Cable chain and leads lie in a sheet-metal tray along the middle of a gantry's floor track. This part holds the tray up at one of the track's cross feet.

- Foot: flat steel, 120 mm long in the direction of the track
- Tray: flat underside 70 mm above the foot, 153 mm wide over its sides
- Under the tray, fourteen leads must pass through at one of the three places. They are gripped there by a bought rubber entry that needs a window of 124 x 38 mm with 5 mm corners, centred under the tray and 35 mm above the foot, in a wall at least 9 mm thick.
- Load: about 150 N from tray, chain and leads
- 60 pieces a year, all alike

The load is tiny; the height and the lead window decide the shape. An upright plate across the track, 170 x 70 x 10 mm, stands on the foot and reaches the tray's floor. It is 17 mm wider than the tray, which leaves a ledge of 8.5 mm at each side for the weld.

The window takes the rubber entry directly, so the same plate is both bearer and strain relief. It leaves 16 mm of steel above and below, and 23 mm at the sides. Even with all 150 N at the middle of the upper strip, 150 x 124 / 4 on 427 mm³ is 11 MPa.

All three get the window, although only one needs it: one laser program and one part to stock. The material is S355, welded to foot and tray and painted with the track.

CAD program (CadQuery, mm):

```python
"""Tray bearer. Carries the tray; the inner one also holds the strain relief of the leads.

Drawn lying flat: y points up in the track, and the origin is at the window's centre, 35 above the foot.
"""

import cadquery as cq

NOTCH_UP = 70
BEARER = (170, NOTCH_UP, 10)
BEARER_WINDOW = (124, 38)


lead_window = (
    cq.Workplane("XY")
    .box(*BEARER_WINDOW, BEARER[2], centered=(True, True, False))
    .edges("|Z")
    .fillet(5)
)

bearer = (
    cq.Workplane("XY")
    .box(*BEARER, centered=(True, True, False))
    .cut(lead_window)
)

result = bearer
```
